If a robot's shoulder runs away, this piece on the swinging arm must hit one of two abutments on the turret. Datum: the shoulder axis and the arm's machined face; 0° points along the arm.

- Arm: seat out to radius 107 mm; three M6 threads at 0° and ±30°, and two 10 mm dowels at ±18°, all on radius 97.
- Turret: its flat face lies 38 mm from the arm's face. The abutments reach to 20 mm from the arm's face and leave 259° free between them.
- Travel from blow to blow: 170°, with a 10 mm elastic pad on each end of this piece.
- A reducer flange of 86 mm radius turns inside.
- Load: 1,450 N m about the axis, either way.
- It must come off its dowels for renewal. 300 a year.

Of the 259° free, 170° is travel, so 89° is left for the piece and its pads. A 10 mm pad takes about 6.5° at its inner edge, which leaves an arc of 76°.

Radially it runs from 89 to 105 mm: 3 mm clear of the reducer and inside the arm's seat. It is 37 mm wide, 1 mm short of the turret, so 17 mm of each end meets the abutment.

The blow is 1,450 / 0.097 = 14.9 kN. The dowels take it, but not evenly, as it comes at one end: the nearer one carries 0.81 of it, 12.2 kN, at 155 MPa in shear. A plain steel pin of 400 MPa tensile strength shears at about 240 MPa, so it holds. The blow lands 28.5 mm off the arm's face and tilts the band with 426 N m. Against that the three sunk M6 screws must clamp with about 6 kN each; in grade 8.8 they give 9 kN. The dowel holes are reamed together with the arm's, so both dowels share the load. C45 milled from plate is ample for that. An M5 thread in the outer edge gives a grip for pulling the band off.

CAD program (CadQuery, mm):

```python
"""Stop band. The shoulder axis is the x axis, the arm's machined face lies at x = -110, and z points along the arm."""

from math import cos, radians, sin, tan
import cadquery as cq

PITCH = 0.8  # M5, ISO 261, coarse
CLEAR = 6.6  # M6, ISO 273


def polar(r, angle):
    return r * cos(radians(angle)), r * sin(radians(angle))


BAND_R, BAND_X, BAND_HALF = (89, 105), (-110, -73), 38
BAND_SCREWS, BAND_DOWELS = ([polar(sum(BAND_R) / 2, 90 + a) for a in angles] for angles in ((-30, 0, 30), (-18, 18)))  # the dowels take the blow
BAND_DOWEL = (10, 32)
BAND_W, BAND_PULLER_ANGLE = BAND_X[1] - BAND_X[0], 84


def puller_tap(d=5, depth=8, point=140):
    """Hole, tap drill and drill point."""
    core = (d - PITCH) / 2
    drilled = depth + 2.5 * PITCH
    return (
        cq.Workplane("XZ", origin=(BAND_X[0] + 7, 0, BAND_R[1]))
        .polyline([
            (0, 1),
            (d / 2, 1),
            (d / 2, -depth),
            (core, -depth),
            (core, -drilled),
            (0, -drilled - core / tan(radians(point / 2))),
        ])
        .close()
        .revolve(360, (0, 0), (0, 1))
        .rotate((0, 0, 0), (1, 0, 0), BAND_PULLER_ANGLE - 90)
    )


inner, outer = BAND_R
band = (
    cq.Workplane("YZ", origin=(BAND_X[0], 0, 0))
    .moveTo(*polar(inner, 90 - BAND_HALF))
    .lineTo(*polar(outer, 90 - BAND_HALF))
    .threePointArc((0, outer), polar(outer, 90 + BAND_HALF))
    .lineTo(*polar(inner, 90 + BAND_HALF))
    .threePointArc((0, inner), polar(inner, 90 - BAND_HALF))
    .close()
    .extrude(BAND_W)
)

mouths = cq.Workplane("YZ", origin=(BAND_X[1], 0, 0))
band = band.copyWorkplane(mouths).pushPoints(BAND_SCREWS).cboreHole(CLEAR, 11, 7)
band = band.copyWorkplane(mouths).pushPoints(BAND_DOWELS).hole(BAND_DOWEL[0])

result = band.cut(puller_tap())
```
